Users press their eye sockets against this piece, so it has to be soft, shut out side light and set the eye's distance. Two per pair of binoculars, 100,000 a year.

Heights in mm from the lower edge of the lens holder it sits on. The holder is 35.4 in diameter and 17.3 high, with a groove from 14.1 to 16.25, 0.5 deep. Above that a 25 neck rises to 22.8, and the glass reaches 21.3; on one side both are 1.9 lower. The eye should sit 9 to 16 beyond the glass, depending on the zoom. On one side the user also grips this piece and turns it to adjust the holder, against light drag, so it mustn't slip. Set screws in the holder's side should be hidden. Expect sweat, sun and rain. It must come off by hand for repair.

Soft, weatherproof and removable by hand points to a single rubber moulding. EPDM stands sun and sweat.

The bore is 34.4 mm on a 35.4 mm holder, a stretch of 3%. That grips well enough to turn the holder, and a 0.5 mm bead snaps into the groove to stop the cup from creeping off. The bead's sloping sides let it strip from the mould and from the holder.

The lower part is 44 mm across and covers the holder's full height, screws included. Its wall is almost 5 mm, firm enough to grip. At the holder's top the cup steps in to a rim 39 mm across, whose wall thins to about 1.8 mm so that it gives against the face. The rim ends at 30.8 mm, at least 9.5 mm beyond the glass, near the short end of the eye's range. Its edges are rounded to 0.7 mm.

The mould parts at the widest line.

CAD program (FreeCAD, mm):

```python
"""Eyecup. The lens holder's lower edge lies at z = 6.7 (DRUM_Z), so heights here are 6.7 more than in the brief."""

import FreeCAD as App
import Part
from FreeCAD import Vector

DRUM_Z = 6.7
EYE_DRUM_D = 35.4
EYE_DRUM_TOP = 24
BEAD_Z = 20.8
BEAD_W = 2.15
BEAD_H = 0.5
CUP_D, CUP_RIM_D, CUP_WIDEST, CUP_STEP, CUP_TOP = 44, 39, 12.3, 23.3, 37.5


def rings(shape, z):
    """The circular edges that lie at height z."""
    return [
        e for e in shape.Edges
        if isinstance(e.Curve, Part.Circle) and abs(e.CenterOfMass.z - z) < 0.01
    ]


r, rim, bore = CUP_D / 2, CUP_RIM_D / 2, EYE_DRUM_D / 2 - 0.5
bead = [
    (bore, BEAD_Z + BEAD_W),
    (bore - BEAD_H, BEAD_Z + BEAD_W - BEAD_H),
    (bore - BEAD_H, BEAD_Z + BEAD_H),
    (bore, BEAD_Z),
]
profile = [
    (bore, DRUM_Z),
    (r - 1.6, DRUM_Z),
    (r, CUP_WIDEST),
    (r - 0.2, CUP_STEP),
    (rim, CUP_STEP + 2.2),
    (rim - 0.1, CUP_TOP),
    (rim - 1.9, CUP_TOP),
    (rim - 2.5, EYE_DRUM_TOP),
    (bore, EYE_DRUM_TOP),
    *bead,
    (bore, DRUM_Z),
]
wire = Part.makePolygon([Vector(x, 0, z) for x, z in profile])
cup = Part.Face(wire).revolve(Vector(0, 0, 0), Vector(0, 0, 1), 360)

cup = cup.makeFillet(1, [max(rings(cup, DRUM_Z), key=lambda e: e.Curve.Radius)])
cup = cup.makeFillet(0.6, rings(cup, CUP_STEP))
cup = cup.makeFillet(0.7, rings(cup, CUP_TOP))

result = cup
Part.show(result)
```
